Pressed with one finger, this piece keeps a hub from turning while a lock ring is tightened by hand. All distances are radii from the hub's axis, in mm.
- Hub: collar at 18, with blind holes 6.2 across whose drilled floors stop a pin at about 15.
- Housing: a 6 mm hole from 27.5 to 31, with a flat seat at 31.
- A coil spring, 8 across and 11 long as fitted, stands on that seat and pushes the piece outward.
- Cover: a guide hole 13.4 to 13.6 across from 43.5 to its outer skin at 50. The piece must not fall out through it, and must lie flush when released.
- Hand torque on the ring: up to 4 N·m.
- Solvent drips are possible.
- 2,000 a year.

The torque comes in as a side load on the pin: 4,000 / 16.7 = 240 N, acting 10.8 mm inside the housing's hole. On a 5.84 mm pin that bends to 240 × 10.8 / 19.6 = 132 MPa, below the yield of stainless 303, at least about 200 MPa. The steel also stands solvent and turns well, so pin and head are one piece from bright bar.

At rest the tip is at radius 19, 1 mm clear of the turning collar. A push of 4 mm puts it 3 mm deep in the hole, and the tip is chamfered to find it.

A flange 16 mm across and 1.5 mm thick does two jobs: the spring pushes on its inner face, and its outer face stops against the cover. The 13 mm head fills the guide hole and ends flush at 50. Guided at both the pin and the head, the button does not tip although the housing's hole is only 3.5 mm long.

CAD program (OpenSCAD, mm):

```openscad
// Lock button.

$fn = 96;

BARREL_R = 50;
LOCK_D = 6;
LOCK_SEATS = [31, 42, 43.5];
BUTTON_D = 13;
COLLAR_R = 18;

// Sections of [radius, height]
BUTTON_PIN = [
    [0, COLLAR_R + 1],
    [2.45, COLLAR_R + 1],
    [LOCK_D / 2 - 0.08, COLLAR_R + 1.5],
    [LOCK_D / 2 - 0.08, LOCK_SEATS[1]],
    [8, LOCK_SEATS[1]]
];
BUTTON_HEAD = [
    [8, LOCK_SEATS[2]],
    [BUTTON_D / 2, LOCK_SEATS[2]],
    [BUTTON_D / 2, BARREL_R - 0.5],
    [BUTTON_D / 2 - 0.5, BARREL_R],
    [0, BARREL_R]
];

rotate_extrude()
    polygon(concat(BUTTON_PIN, BUTTON_HEAD));
```
